Each foot of a travelling bridge is a welded box, and this is its inner side wall, standing between a sole and a top plate 394 mm apart. From the middle of its lower edge, the foot's end covers lie against it at ±464 mm, upright for the first 77 mm and then leaning inwards at 35°, held by M6 screws square to the slope at ±425 mm, 133 mm up, and ±276 mm, 346 mm up; cross walls meet it at ±150 mm, and fitters must reach oil lines 10 mm up, at 210 and 290 mm to one side of the middle only, through at least 80 mm. The foot carries 15 kN and passes on 6.7 kN of drive force along the wall; 40 a year.

The covers draw the outline: 927 mm wide at the bottom and 483 mm at the top. I cut it from 12.7 mm S235 plate by laser and leave it flat.

The load would allow a much thinner plate, since 6.7 kN over the narrow top is about 1 MPa of shear. The edge threads set the thickness: an M6 hole in a 12.7 mm edge keeps 3.3 mm of metal on each side. They are tapped 12 mm deep in a drill jig.

Two 90 mm round windows, at ±280 mm and 74 mm up, open the way to the oil lines whichever way round the web is welded in. They leave 29 mm of plate above the sole and stay almost 80 mm clear of the cross walls. The web is symmetrical, so one part serves both feet.

CAD program (build123d, mm):

```python
"""Inner web."""

from math import cos, radians, sin, tan
from build123d import *

RIGHT = (1, 0, 0)
SIDES = (1, -1)


def row(count, pitch, middle=0):
    """Evenly spaced stations about a middle."""
    return [middle + (k - (count - 1) / 2) * pitch for k in range(count)]


LIGHT = 6.35
PLATE = 12.7
GROUND = 25  # a plate of seat stock with one face milled and ground after welding
PITCH = {3: 0.5, 4: 0.7, 5: 0.8, 6: 1, 8: 1.25, 10: 1.5, 12: 1.75, 16: 2, 20: 2.5}
TAP_DRILL = {4: 3.3, 5: 4.2, 6: 5, 8: 6.8, 10: 8.5, 12: 10.2, 16: 14, 20: 17.5}
GUIDE_H = 48
SEAT_H = 25
WALL_TOP = 1078
X_SEAT_TOP = WALL_TOP + SEAT_H
FOOT_HALF = 470
FOOT_KNEE = 1255
FOOT_TOP = 1595
FOOT_SLOPE = 35
WEB_WINDOW, WEB_WINDOWS = 90, [(y, 1250) for y in row(2, 560)]
SOLE_Z = X_SEAT_TOP + GUIDE_H
WEB_Z, WEB_TOP = SOLE_Z + GROUND, FOOT_TOP - GROUND
FACE_SCREWS = (70, 330)


def facing(point, out):
    """A place at a point, with its z along `out`."""
    return Plane(origin=point, z_dir=out).location


def holes(diameter, points, out, depth):
    """Holes from points on a face whose normal is `out`."""
    with Locations(*[facing(p, out) for p in points]):
        Cylinder(diameter / 2, depth, align=(Align.CENTER, Align.CENTER, Align.MAX), mode=Mode.SUBTRACT)


def blind_threads(size, points, out, depth):
    """Tapped blind holes, drilled three pitches deeper than the thread."""
    holes(size, points, out, depth)
    holes(TAP_DRILL[size], points, out, depth + 3 * PITCH[size])


def outline(points, plane=Plane.XY, radius=0):
    """A sketch through corner points, rounded if a radius is given."""
    area = sum(a[0] * b[1] - a[1] * b[0] for a, b in zip(points, [*points[1:], points[0]]))
    with BuildSketch(plane) as sketch:
        Polygon(*(points if area > 0 else points[::-1]), align=None)
        if radius:
            fillet(sketch.vertices(), radius)
    return sketch.sketch


def slope(along, under=0):
    """y and z of a point up the foot's sloping face, or so far under it."""
    s, c = sin(radians(FOOT_SLOPE)), cos(radians(FOOT_SLOPE))
    return FOOT_HALF - along * s - under * c, FOOT_KNEE + along * c - under * s


def foot_profile(under, bottom, top):
    """The foot's side view, so far under its skin, with z from `bottom`."""
    knee = FOOT_KNEE - under * tan(radians(FOOT_SLOPE / 2))
    half = [(FOOT_HALF - under, 0), (FOOT_HALF - under, knee - bottom), (FOOT_HALF - under - (top - knee) * tan(radians(FOOT_SLOPE)), top - bottom)]
    return half + [(-y, z) for y, z in half[::-1]]


SLOPE_OUT = (0, cos(radians(FOOT_SLOPE)), sin(radians(FOOT_SLOPE)))


def foot_web(thickness):
    extrude(outline(foot_profile(LIGHT, WEB_Z, WEB_TOP), Plane.YZ.offset(-PLATE / 2), 9), thickness)
    for s in SIDES:
        blind_threads(6, [(0, s * y, z - WEB_Z) for y, z in (slope(a, LIGHT) for a in FACE_SCREWS)], (0, s * SLOPE_OUT[1], SLOPE_OUT[2]), 12)


with BuildPart() as web:
    foot_web(PLATE)
    holes(WEB_WINDOW, [(PLATE / 2, y, z - WEB_Z) for y, z in WEB_WINDOWS], RIGHT, PLATE)  # to the oil lines

result = web.part
```
